A toy rover's solar panel (29.6 x 37 x 2.3 mm, 3.8 g) needs a carrier that a child tilts through 47° and that then stays put. It hinges between two knuckles of the body, whose inner faces stand 3.2 mm either side of the middle and whose 3.11 mm bores run to 6.2 mm out and widen beyond; both close over it sideways. The panel lies behind the hinge with its long side across, on two foam tapes of 22 x 6 x 1 mm, and two leads leave the middle of its back. The knuckles are 5.6 mm across, so beside the hinge nothing may come within 2.8 mm of its axis. It is used in full sun, 100,000 a year.

With its centre 18.9 mm behind the hinge, the panel alone pulls with 0.7 mN·m (3.8 g x 9.81 x 18.9 mm). The tray's own weight, about 2.9 g centred some 17 mm behind the hinge, adds 0.5 mN·m, and friction must hold both, about 1.2 mN·m. The hinge pins are therefore split at their ends. Only the ends, 3.2 mm thick, bear in the 3.11 mm bores, where they spring; the rest of each pin is 3.0 mm and runs free. The hold is to be proved on first mouldings.

The tray is an ABS shell with 1.2 mm walls, starting 2.9 mm behind the hinge. Shallow recesses place the panel and both tapes, and a 12 mm window lets the leads through. On its tapes the panel's back lies 4.1 mm above the hinge's level. With a rim that ended at 4.2 mm the panel would dip in by only 0.1 mm, which a slightly thick tape uses up. The rim therefore ends at 4.7 mm and the panel dips in by 0.6 mm; its face stands 1.7 mm above the rim, which doesn't shade it.

It is widest at the hinge's level, where the mould parts, so the round pins need no slide. The underside is hollow and open at the rear, which lets the core run out there. Raised plates on the cheeks bring the width to 41.2 mm.

The part in FreeCAD (millimetres):

```python
"""Tray. x runs back from its hinge, the panel faces +z."""

import math
import FreeCAD as App
import Part
from FreeCAD import Vector

WALL = 1.2
DRAFT = 1
SLOPE = math.tan(math.radians(DRAFT))
HINGE_D = 3.2
HINGE_HALF = 3
HINGE_BLOCK_R = 2
TRAY_FRONT, TRAY_BACK, TRAY_HALF, TRAY_TOP, TRAY_FLOOR, TRAY_WINDOW = 2.9, 36.4, 19.9, 4.7, 3.3, 12  # the rim's top stands 0.6 above the back of the taped panel
PANEL_X = 18.9
PANEL_L = 29.6
PANEL_W = 37
TAPE_L = 22
TAPE_W = 6
TAPE_Y = 14
TAPE_SEAT = 3.1


def rounded(points, radius, y):
    """A face square to y, from its corners (x, z), all of them rounded."""
    corners = [Vector(x, y, z) for x, z in points]
    arcs = []
    for k, p in enumerate(corners):
        u = (corners[k - 1] - p).normalize()
        v = (corners[(k + 1) % len(corners)] - p).normalize()
        half_angle = u.getAngle(v) / 2
        reach = radius / math.tan(half_angle)
        middle = p + (u + v).normalize() * (radius / math.sin(half_angle) - radius)
        arcs.append((p + u * reach, middle, p + v * reach))
    edges = []
    for k, (start, middle, end) in enumerate(arcs):
        edges.append(Part.LineSegment(arcs[k - 1][2], start).toShape())
        edges.append(Part.Arc(start, middle, end).toShape())
    return Part.Face(Part.Wire(edges))


def turned(side, *points):
    """Half the section (radius, height) of a round piece, revolved about y, its height to that side."""
    corners = [Vector(0, side * height, radius) for radius, height in points]
    face = Part.Face(Part.makePolygon(corners + corners[:1]))
    return face.revolve(Vector(0, 0, 0), Vector(0, 1, 0), 360)


def block(x0, x1, y0, y1, z0, z1):
    return Part.makeBox(abs(x1 - x0), abs(y1 - y0), abs(z1 - z0), Vector(min(x0, x1), min(y0, y1), min(z0, z1)))


def ring(front, back, half, z, depth):
    """A rectangle at height z, its sides moved in by depth."""
    x0, x1, y = front + depth, back - depth, half - depth
    return Part.makePolygon([Vector(x0, -y, z), Vector(x1, -y, z), Vector(x1, y, z), Vector(x0, y, z), Vector(x0, -y, z)])


def tray_form(front, back, half, low, top):
    """A box that is widest at the hinge's level."""
    return Part.makeLoft([ring(front, back, half, z, abs(z) * SLOPE) for z in (low, 0, top)], True, True)


tray = tray_form(TRAY_FRONT, TRAY_BACK, TRAY_HALF, -5.3, TRAY_TOP)
cheek = [(TRAY_FRONT - 0.05, TRAY_TOP + 0.05), (TRAY_FRONT - 0.05, -2.5), (4.6, -5.3), (29, -5.3), (30.6, -1), (TRAY_BACK + 0.05, -1), (TRAY_BACK + 0.05, TRAY_TOP + 0.05)]
tray = tray.common(rounded(cheek, 1, -25).extrude(Vector(0, 50, 0)))

# name plates on the cheeks
plate = [(5.6, 0), (7.6, -5.6), (9.6, -6.6), (28.4, -5.4), (30.4, -3.8), (31, 0), (30.2, 2.6), (7.2, 2.6)]
for side in (-1, 1):
    tray = tray.fuse(rounded(plate, 1, side * (TRAY_HALF - 0.5)).extrude(Vector(0, side * 2, 0)))
tray = tray.common(tray_form(0, TRAY_BACK + 1, TRAY_HALF + 0.7, -7, TRAY_TOP + 1))

# hollow underneath, and open behind, where the floor steps to a thin edge
step, half = TRAY_BACK - 1.2, TRAY_HALF - WALL
hollow = [ring(TRAY_FRONT + WALL, TRAY_BACK + 1, half, TAPE_SEAT - 1.1 - depth, -depth * SLOPE) for depth in (0, 8)]
tray = tray.cut(Part.makeLoft(hollow, True, True))
tray = tray.cut(block(step, TRAY_BACK + 1, -half, half, 0, TRAY_TOP - WALL))
tray = tray.cut(block(0, 8, -half, half, -8, -2.5))

# seats of the panel and its tapes, and the window for the leads
length, width = PANEL_L + 0.4, PANEL_W + 0.4
tray = tray.cut(Part.makeBox(length, width, 2, Vector(PANEL_X - length / 2, -width / 2, TRAY_FLOOR)))
length, width = TAPE_L + 0.4, TAPE_W + 0.4
for y in (-TAPE_Y, TAPE_Y):
    tray = tray.cut(Part.makeBox(length, width, 1, Vector(PANEL_X - length / 2, y - width / 2, TAPE_SEAT)))
window = Part.makeBox(TRAY_WINDOW, TRAY_WINDOW, TRAY_TOP, Vector(PANEL_X - TRAY_WINDOW / 2, -TRAY_WINDOW / 2, 0))
window = window.makeFillet(2, [e for e in window.Edges if e.BoundBox.ZLength > 1])
tray = tray.cut(window)

# hinge block and pins
r, h = HINGE_D / 2, HINGE_BLOCK_R
y = -HINGE_HALF
lines = Part.makePolygon([Vector(0, y, -h), Vector(TRAY_FRONT + 0.5, y, -h), Vector(TRAY_FRONT + 0.5, y, h), Vector(0, y, h)])
arc = Part.Arc(Vector(0, y, h), Vector(-h, y, 0), Vector(0, y, -h)).toShape()
hinge = Part.Face(Part.Wire(lines.Edges + [arc]))
tray = tray.fuse(hinge.extrude(Vector(0, 2 * HINGE_HALF, 0)))
for side in (-1, 1):  # only the split ends bear in the knuckles, and they hold the tray's angle
    tray = tray.fuse(turned(side, (0, 0), (r - 0.1, 0), (r - 0.1, 4.6), (r, 5), (r, 5.7), (r - 0.3, 6), (0, 6)))
    tray = tray.cut(block(-0.5, 0.5, side * 3.9, side * 6, -r, r))

result = tray.removeSplitter()
Part.show(result)
```
